- Outlet of a vacuum pump's oil case: it passes up to 5.3 m³/h of oily air to a hose or mist filter.
- Datum: the flat on top of the oil case, around the port.
- Port: a plain bore of 31 mm, 3 mm deep with a lead-in, then an M30 × 1.5 thread down to 8 mm, where the wall ends. An O-ring 27 × 2 must seal in the plain bore.
- Upper end: KF25 flange (ISO 2861): rim 40 mm across and 3 mm thick, centring recess 26.2 × 2.5 mm, clamp taper 15°.
- A filler cap 36 mm across and 12.5 mm high stands 55 mm away, centre to centre. The flange's clamp must close above it.
- Load: a 1 kg filter with its centre 100 mm above the rim, jerked sideways at twice its weight, 20 N.
- Fitted with a spanner.
- 4,000 a year.

Thread, seal neck and flange share one axis, so the piece is turned from 6061-T6 bar and anodised.

The male thread is 9 mm long. Its top 3 mm are turned down to 27.9 mm, which holds the O-ring. In the 31 mm bore the 2 mm cord has 1.55 mm of room and is squeezed by 22 %. A 40 mm collar, 4 mm high, then seats metal to metal and carries the filter's side load.

The rim's top is 23 mm up, which puts the taper 6 mm or more above the filler cap, so the clamp can close over it.

The neck is 25 mm outside and 18 mm inside. Two flats, 22 mm across and 8 mm high, take the spanner and leave 2 mm of wall. This is the weakest place: 20 N × 119 mm on about 980 mm³ gives 2.4 MPa. Above the neck, the bore widens toward the recess.

The part in FreeCAD (millimetres):

```python
"""Exhaust."""

import FreeCAD as App
import Part
from FreeCAD import Vector
from math import radians, tan

KF_D, KF_RIM, KF_RECESS, KF_DEPTH, KF_TAPER = 40, 3, 26.2, 2.5, 15
PORT_THREAD = 30
PORT_L = 9
FINE = 1.5
EXHAUST_H, EXHAUST_NECK, EXHAUST_BORE, EXHAUST_COLLAR, EXHAUST_FLATS = 23, 25, 18, 4, (22, 8)


def turned(*profile):
    """A solid of revolution from (diameter, z) points."""
    points = [Vector(d / 2, 0, z) for d, z in profile]
    face = Part.Face(Part.makePolygon(points + points[:1]))
    return face.revolve(Vector(0, 0, 0), Vector(0, 0, 1), 360)


def kf_rim(top, neck):
    """KF25 flange, from its neck round to the floor of its recess."""
    under = top - KF_RIM
    return [(neck, under - (KF_D - neck) / 2 * tan(radians(KF_TAPER))), (KF_D, under), (KF_D, top), (KF_RECESS, top), (KF_RECESS, top - KF_DEPTH)]


def stud(d, length, pitch=FINE):
    """A male thread under a shoulder at z = 0, from its tip up, with chamfer and relief."""
    root = d - 1.4 * pitch
    return [(root, -length), (d, 0.7 * pitch - length), (d, -2 * pitch), (root, -2 * pitch), (root, 0)]


EXHAUST_OUT = [*stud(PORT_THREAD, PORT_L), (KF_D, 0), (KF_D, EXHAUST_COLLAR), (EXHAUST_NECK, EXHAUST_COLLAR), (EXHAUST_NECK, EXHAUST_H - 9), *kf_rim(EXHAUST_H, EXHAUST_NECK + 4)[:3]]
EXHAUST_IN = [*kf_rim(EXHAUST_H, EXHAUST_NECK)[3:], (EXHAUST_BORE + 5, EXHAUST_H - KF_DEPTH), (EXHAUST_BORE, EXHAUST_H - 9), (EXHAUST_BORE, -PORT_L)]

across, high = EXHAUST_FLATS
flats = [
    Part.makeBox(4, KF_D, high, Vector(x, -KF_D / 2, EXHAUST_COLLAR))
    for x in (-across / 2 - 4, across / 2)
]

result = turned(*EXHAUST_OUT, *EXHAUST_IN).cut(flats)
Part.show(result)
```
